We need 200 panels a year to close the right flank of a wafer coating module between its floor plate and its drip deck, in a cleanroom where solvent may drip. From the floor plate's lower rear corner, M4 threads lie 40, 220 and 400 mm forward and 5 mm up, and M3 nuts in the deck's rim 40 and 300 mm forward and 106 mm up; the rim ends 111 mm up, and a corner post flush with the plate's edge begins 468 mm forward. A servo amplifier stands 39 mm inside, 75 to 225 mm forward and 10 to 70 mm up, with its cooling fins toward the panel, and three bundles of cables and tubes up to 20 mm thick come in obliquely from the front, 375 to 425 mm forward and 40 to 70 mm up.

A flat sheet does this job: the plate, the deck's rim and the post already give it a frame to lie on. I laser-cut it from 1.5 mm stainless 304, 488 × 111 mm. That takes it up to the top of the deck's rim and 20 mm over the post, which covers the joint there without another screw.

The bundles share one opening of 115 × 56 mm. It is much longer than they are thick because they cross the sheet at a slant. Its corners have a 24 mm radius, so an edge trim can run round it in one piece and keep the cut edge off the cables.

Twelve upright slots, 5 × 50 mm at 12 mm pitch, face the amplifier's fins. Together they open about 12 × 245 = 2,900 mm² for its warm air, and 7 mm of sheet remains between them. The holes for the screws are 4.5 mm below and 3.4 mm above.

The part in CadQuery (millimetres):

```python
"""Right panel. x points out of the module, y to its rear and z up; the floor plate's lower rear corner lies at y = 680, z = 5."""

import cadquery as cq


def row(count, pitch, centre=0):
    return [centre + (k - (count - 1) / 2) * pitch for k in range(count)]


CLEAR = {2: 2.2, 3: 3.4, 4: 4.5, 5: 5.5, 6: 6.6}
FLOOR = 5  # underside of the floor plate
BASE_T = 10
BASE_TOP = FLOOR + BASE_T
BASE_Y = (100, 680)
PANEL_T = 1.5
POST_Y = (BASE_Y[0], 212)
DECK_RIM = 116
EDGE_Z, RIM_Z = FLOOR + BASE_T / 2, 111  # rows of panel screws
SIDE_BASE_Y, SIDE_RIM_Y = (280, 460, 640), (380, 640)
AMPLIFIER_AT = (236, 530, BASE_TOP)
BUNDLE_PORT = ((220, 335), (32, 88), 24)  # y, z and corner radius of the opening in the right panel
VENTS, VENT_SIZE = [(y, 52) for y in row(12, 12, AMPLIFIER_AT[1])], (50, 5)  # beside the amplifier


def slab(y, z, radius):
    """A rectangle with round corners, extruded."""
    return (
        cq.Workplane("YZ")
        .moveTo(sum(y) / 2, sum(z) / 2)
        .rect(y[1] - y[0], z[1] - z[0])
        .extrude(PANEL_T)
        .edges("|X")
        .fillet(radius)
    )


def side_panel(front):
    return (
        slab((front, BASE_Y[1]), (FLOOR, DECK_RIM), 2)
        .pushPoints([(y, EDGE_Z) for y in SIDE_BASE_Y])
        .circle(CLEAR[4] / 2)
        .cutBlind(PANEL_T)
        .pushPoints([(y, RIM_Z) for y in SIDE_RIM_Y])
        .circle(CLEAR[3] / 2)
        .cutBlind(PANEL_T)
    )


result = (
    side_panel(POST_Y[1] - 20)
    .cut(slab(*BUNDLE_PORT))
    .pushPoints(VENTS)
    .slot2D(*VENT_SIZE, 90)
    .cutBlind(PANEL_T)
)
```
